Four of these carry a horizontal air tank on a concrete floor; 2400 are needed a year. Heights count from the floor, and distances across from the upright plane through the tank's axis.

- The tank is a steel cylinder of 762 mm outside diameter with its axis 457 mm up. The foot is welded to it.
- Worst load: 2.54 kN straight down per foot, with the tank full of water and the four sharing it evenly.
- One 5/8 inch (16 mm) bolt holds each foot to a drop-in anchor. The anchor may be off by 8 mm across the tank and 2 mm along it.
- The bolt must be reachable with a ratchet once the tank stands.
- The foot stays within 381 mm across, so nobody trips on it, and within 120 mm either side of its own centre along the tank, clear of a seam.
- The hall is damp, and the foot is painted with the tank.

I bend one strap of 6 mm mild steel S235 into a slanted channel: an inner leg, a flat sole and an outer leg. Both leg ends are welded to the tank, which closes the section and makes it stiff. The strap is laser cut and needs only two bends, at 8 mm inside radius.

The legs rise at 55 and 63 degrees to the floor, so they meet the shell within 18 degrees of square. The strap is 203 mm wide. If the inner leg alone took the load from the heel, 89 mm out from its weld, the stress would be 2540 × 89 / (203 × 6² / 6) = 186 MPa, below the 235 MPa yield.

The sole's rounded toe ends about 354 mm out, inside the limit. Its slot is 36 × 22 mm, which gives a 16 mm bolt 10 mm of play each way across and 3 mm along. The outer leg leans over the slot with about 100 mm of headroom, so a short bolt and ratchet go in from the open end.

CAD program (FreeCAD, mm):

```python
"""Foot. Drawn where it stands, on the +X side of the tank's middle."""

import FreeCAD as App
import Part
from FreeCAD import Vector
from math import cos, radians, sin, sqrt, tan

DIAMETER = 762
FLOOR_GAP = 76  # room to screw the drain on and off
R_OUT = DIAMETER / 2
AXIS_HEIGHT = FLOOR_GAP + R_OUT
FOOT_WIDTH = 203
FOOT_WALL = 6
FOOT_RADIUS = 8
TOE, HEEL = 363, 254  # the sole's corners, from the tank's middle
OUTER_ANGLE, INNER_ANGLE = 63, 55  # of the legs, to the floor
ANCHOR_X, ANCHOR_SLOT = 298, (36, 22)  # for a short 5/8 in bolt in a drop-in anchor, turned by ratchet from the foot's open end


def leg_length(corner, angle, side):
    """From a corner of the sole up a leg, to where its nearer face meets the shell."""
    s, c = sin(radians(angle)), cos(radians(angle))
    miss = corner * s - AXIS_HEIGHT * c
    return corner * c + AXIS_HEIGHT * s - sqrt(R_OUT**2 - min(miss**2, (miss + side * FOOT_WALL) ** 2))


OUTER_LEG, INNER_LEG = leg_length(TOE, OUTER_ANGLE, -1), leg_length(HEEL, INNER_ANGLE, 1)

toe, heel = Vector(TOE, -FOOT_WIDTH / 2, 0), Vector(HEEL, -FOOT_WIDTH / 2, 0)
outer_end = toe + Vector(-cos(radians(OUTER_ANGLE)), 0, sin(radians(OUTER_ANGLE))) * OUTER_LEG
inner_end = heel + Vector(-cos(radians(INNER_ANGLE)), 0, sin(radians(INNER_ANGLE))) * INNER_LEG

# Directions out of the wall, and the centres of the bends
down = Vector(0, 0, -1)
outer_out = Vector(sin(radians(OUTER_ANGLE)), 0, cos(radians(OUTER_ANGLE)))
inner_out = Vector(-sin(radians(INNER_ANGLE)), 0, -cos(radians(INNER_ANGLE)))
bend_radius = FOOT_RADIUS + FOOT_WALL
toe_centre = toe + Vector(-bend_radius / tan(radians(OUTER_ANGLE / 2)), 0, bend_radius)
heel_centre = heel + Vector(bend_radius * tan(radians(INNER_ANGLE / 2)), 0, bend_radius)


def bend(centre, start, end, radius):
    """An arc between two directions from its centre."""
    middle = (start + end).normalize()
    return Part.Arc(centre + start * radius, centre + middle * radius, centre + end * radius)


def bent_line(depth):
    """Down the inner leg, along the sole and up the outer leg, at a depth in the wall."""
    radius = bend_radius - depth
    return [
        Part.LineSegment(inner_end - inner_out * depth, heel_centre + inner_out * radius),
        bend(heel_centre, inner_out, down, radius),
        Part.LineSegment(heel_centre + down * radius, toe_centre + down * radius),
        bend(toe_centre, down, outer_out, radius),
        Part.LineSegment(toe_centre + outer_out * radius, outer_end - outer_out * depth),
    ]


profile = [
    *bent_line(0),
    Part.LineSegment(outer_end, outer_end - outer_out * FOOT_WALL),
    *reversed(bent_line(FOOT_WALL)),
    Part.LineSegment(inner_end - inner_out * FOOT_WALL, inner_end),
]
wire = Part.Wire([curve.toShape() for curve in profile])
foot = Part.Face(wire).extrude(Vector(0, FOOT_WIDTH, 0))

r = ANCHOR_SLOT[1] / 2
x1 = ANCHOR_X - ANCHOR_SLOT[0] / 2 + r
x2 = ANCHOR_X + ANCHOR_SLOT[0] / 2 - r
slot = Part.Wire([
    Part.LineSegment(Vector(x1, -r, 0), Vector(x2, -r, 0)).toShape(),
    Part.Arc(Vector(x2, -r, 0), Vector(x2 + r, 0, 0), Vector(x2, r, 0)).toShape(),
    Part.LineSegment(Vector(x2, r, 0), Vector(x1, r, 0)).toShape(),
    Part.Arc(Vector(x1, r, 0), Vector(x1 - r, 0, 0), Vector(x1, -r, 0)).toShape(),
])
foot = foot.cut(Part.Face(slot).extrude(Vector(0, 0, FOOT_WALL)))

result = foot
Part.show(result)
```
